Job: the bearing for a small swinging lever that carries an upright roller. There are two such levers in each machine, so 80 bearings a year.

The bearing sits in a 10 mm aluminium plate, in a reamed 14 mm hole. The lever swings 19° just above the plate and must clear it by 2 mm. A steel pin of 9.97 mm is fixed in the lever and hangs down through the bearing; a 15 mm washer and a screw hold it from below. There are 30 mm of free height under the plate, for bearing, washer and screw head together.

The roller is 64 mm tall, and its middle stands 50 mm above the plate, where it is pushed sideways with up to 30 N. It has to stay upright, or the paper strip it guides will wander. Movement is slow and frequent, in damp, dusty air. Grease is allowed.

What matters is not the load but the lean of the roller, and that depends on the ratio of play to bearing length. The bush is therefore 30 mm long, three times the plate's thickness. With 0.03 mm of play the roller can lean by 1 in 1,000, or 0.06 mm over its height.

It is turned from brass, which runs well on steel with grease. A flange 20 mm across and 2 mm thick rests on the plate, carries the lever and sets its clearance.

Below the flange, 10 mm of the outside measure 14.04 mm and press into the plate. The rest is slimmer, at 13.8 mm, so it drops through the hole and guides the bush before the press begins. The lower end stands 18 mm under the plate, which leaves 12 mm for washer and screw.

Pressing squeezes the bore, so the 10 mm are reamed last, with the bush in the plate. Small chamfers at both ends of the bore lead the pin in.

The part in CadQuery (millimetres):

```python
"""Lever pivot. A long bush that keeps a lever's roller upright. Its bore is sized last, reamed once it is pressed into the head plate, and is greased."""

import cadquery as cq

DECK_T = 10
PIN_D = 10
LEVER_Z = 2
PIVOT_D = 14
PIVOT_L = 30
PIVOT_BOSS = 20


end, tight = LEVER_Z - PIVOT_L, PIVOT_D + 0.04
section = [(PIN_D, end), (PIVOT_D - 0.2, end), (PIVOT_D - 0.2, -DECK_T - 1), (tight, -DECK_T), (tight, 0), (PIVOT_BOSS, 0),
           (PIVOT_BOSS, LEVER_Z), (PIN_D, LEVER_Z)]

pivot = (
    cq.Workplane("XZ")
    .polyline([(d / 2, z) for d, z in section])
    .close()
    .revolve(360, (0, 0), (0, 1))
    .faces(">Z").edges().chamfer(0.3)
    .faces("<Z").edges(cq.selectors.RadiusNthSelector(0)).chamfer(0.3)
    .faces("<Z").edges(cq.selectors.RadiusNthSelector(-1)).chamfer(0.5)
)

result = pivot
```
